Between a servo motor's frame and the 52 mm square base of its power connector, coolant must be kept out to IP67 at up to 90 °C. From the middle of the base, four M4 screws pass at ±12 mm across and ±4.5 mm along the motor; a bare earthing pad, 10 mm wide, runs from 17.5 mm forward to 4.5 mm rearward and must stay open for its lug, and a lead bush has its collar, 18.4 × 13.4 mm and 0.7 mm thick, centred 13 mm rearward. The frame is smooth over a width of 56 mm, but for the end of a 4 mm pin, pressed in flush 21.5 mm forward, whose hole runs through into the motor; 6,000 joints are made a year.

The joint is flat and static, so a die-cut sheet of nitrile rubber, which stands oil and coolant, is enough. It is 1 mm thick and clamped to 0.8 mm. That squeezes it by a fifth and leaves the bush's 0.7 mm collar trapped with 0.1 mm to spare, so the collar never holds the joint open.

The outline matches the base, 52 mm square. Two openings merge in the middle. A slot of 13.4 × 36 mm clears the earthing pad, and a 19 × 14 mm window clears the collar by 0.3 mm all round.

The 4.4 mm screw holes keep about 3 mm of rubber to both openings, enough to handle without tearing. Behind the window, 6 mm of sheet remains to the outer edge, and everything that must stay dry lies inside that unbroken border or, like the pin's hole, under it: there 2.5 mm of rubber remains between the pin and the outer edge.

The model, in FreeCAD:

```python
"""Pedestal gasket."""

import FreeCAD as App
import Part
from FreeCAD import Vector

GASKET_T = 1
WINDOW_W, WINDOW_L, WINDOW_R, WINDOW_AT = 16, 11, 4, 159.5  # for the phase leads
BUSH_COLLAR = 1.2
PEDESTAL_AT = 146.5
PEDESTAL_W = 52
WELL_D = 35
WELL_SLOT = 16
PEDESTAL_SCREWS = (24, 9)


def square(width, length=None):
    return [(i * width / 2, j * (length or width) / 2) for i, j in ((1, 1), (-1, 1), (-1, -1), (1, -1))]


PEDESTAL_HOLES = square(*PEDESTAL_SCREWS)


def rounded_plate(width, length, radius):
    plate = Part.makeBox(width, length, GASKET_T, Vector(-width / 2, -length / 2, 0))
    uprights = [e for e in plate.Edges if abs(e.CenterOfMass.z - GASKET_T / 2) < 1e-6]
    return plate.makeFillet(radius, uprights)


def window(wider=0.0):
    return rounded_plate(WINDOW_W + 2 * wider, WINDOW_L + 2 * wider, WINDOW_R + wider)


gasket = rounded_plate(PEDESTAL_W, PEDESTAL_W, 1.5)
gasket = gasket.cut(rounded_plate(WELL_SLOT - 2.6, WELL_D + 1, 2))
gasket = gasket.cut(window(BUSH_COLLAR + 0.3).translated(Vector(0, PEDESTAL_AT - WINDOW_AT, 0)))
for x, y in PEDESTAL_HOLES:
    gasket = gasket.cut(Part.makeCylinder(4.4 / 2, GASKET_T, Vector(x, y, 0)))

result = gasket.removeSplitter()
Part.show(result)
```
